- The shaft lies on the tilt axis of a robot's wrist and passes a belt's drive to a mitre gear inside the greased swivel head.
- All distances are from the wrist centre, outwards.
- Mitre gear: module 1, 20 teeth, 6 mm bore, back face at 20 mm, with a radial set screw.
- Two ball bearings 12 × 24 × 6: from 22 to 28 mm and from 42 to 48 mm.
- Lip seal 12 × 24 × 5: from 49 to 54 mm.
- Belt pulley: D-shaped bore, 8 mm across and 7.5 mm over its flat; belt centred at 63 mm, hub ending at 71 mm.
- About 4,500 rpm, peak torque about 0.5 N m, reversing.
- 1,500 a year.

The bores of gear, bearings and pulley set most diameters: 6, 12 and 8 mm. I turn the shaft from C45, 63 mm long, induction-harden the seal's land to 55 HRC, and grind the land and the bearing seats. As turned, the land would be too soft for a lip at π × 0.012 × 4,500 / 60 = 2.8 m/s, and the tool's spiral could pump grease past it, so the land is plunge-ground.

A 15 mm collar between the bearings spaces them 14 mm apart and gives each inner ring a shoulder. Beyond the outer bearing the seal's land is 0.04 mm smaller than the seat, so that bearing slides over it without scoring it.

Both ends have a flat 0.5 mm deep. On the pulley end it fits the D-shaped bore; on the gear end it takes the set screw. The gear end is the weakest section. Taken as a 5.5 mm round, it sees 16 × 500 / (π × 5.5³) = 15 MPa of shear at 0.5 N m. The gear is overhung, so its teeth also bend the shaft: they mesh about 8.5 mm from the axis and 11.5 mm from the step at 20 mm, with 500 / 8.5 = 59 N, which gives 32 × 59 × 11.5 / (π × 5.5³) = 42 MPa. Together that is √(42² + 3 × 15²) = 49 MPa. Even doubled at the sharp step, it stays well under the 250 MPa or so that C45 bears in rotating bending, so a plain medium-carbon steel is strong enough.

The model, in CadQuery:

```python
"""Cross shaft."""

import cadquery as cq

SLIP = 0.03
SMALL_K5 = 0.01
LEAD_IN = 0.5

A5_BEARING = (30, 42, 7)
BEVEL_BEARING = (12, 24, 6)
CHEEK_IN = 45
HEAD_END = CHEEK_IN + A5_BEARING[2] + 3
BEVEL_AT, BEVEL_SPAN = 22, 26  # the shaft's two bearings: from the wrist centre, and over both

MITRE_BACK = 20
MITRE_BORE = 6
SHAFT_D = 8
FLAT = 0.5
PULLEY_END = 71
BEVEL_FROM, BEVEL_TO = 8, BEVEL_AT + BEVEL_SPAN
SHOULDER = HEAD_END + 1
bevel_flats = (
    (MITRE_BORE / 2 - FLAT, BEVEL_FROM - 1, MITRE_BACK - 1),
    (SHAFT_D / 2 - FLAT, HEAD_END + 2.5, PULLEY_END + 1),
)

gear = (MITRE_BORE - 0.02) / 2
j = (BEVEL_BEARING[0] + SMALL_K5) / 2
land = (BEVEL_BEARING[0] - SLIP) / 2
end = (SHAFT_D - 0.02) / 2
w = BEVEL_BEARING[2]
c = LEAD_IN

bevel_profile = [
    (0, BEVEL_FROM),
    (gear - c, BEVEL_FROM),
    (gear, BEVEL_FROM + c),
    (gear, MITRE_BACK),
    (j - c, MITRE_BACK),
    (j, MITRE_BACK + c),
    (j, BEVEL_AT + w),
    (j + 1.5, BEVEL_AT + w),
    (j + 1.5, BEVEL_TO - w),
    (j, BEVEL_TO - w),
    (j, BEVEL_TO + c),
    (land, BEVEL_TO + c),
    (land, SHOULDER - 1.5),
    (land - c, SHOULDER),
    (end, SHOULDER),
    (end, PULLEY_END - c),
    (end - c, PULLEY_END),
    (0, PULLEY_END),
]

shaft = cq.Workplane("XZ").polyline(bevel_profile).close().revolve(360, (0, 0), (0, 1))

for height, low, high in bevel_flats:
    shaft = shaft.cut(
        cq.Workplane("XY")
        .box(10 - height, 20, high - low, centered=(False, True, False))
        .translate((height, 0, low))
    )

result = shaft
```
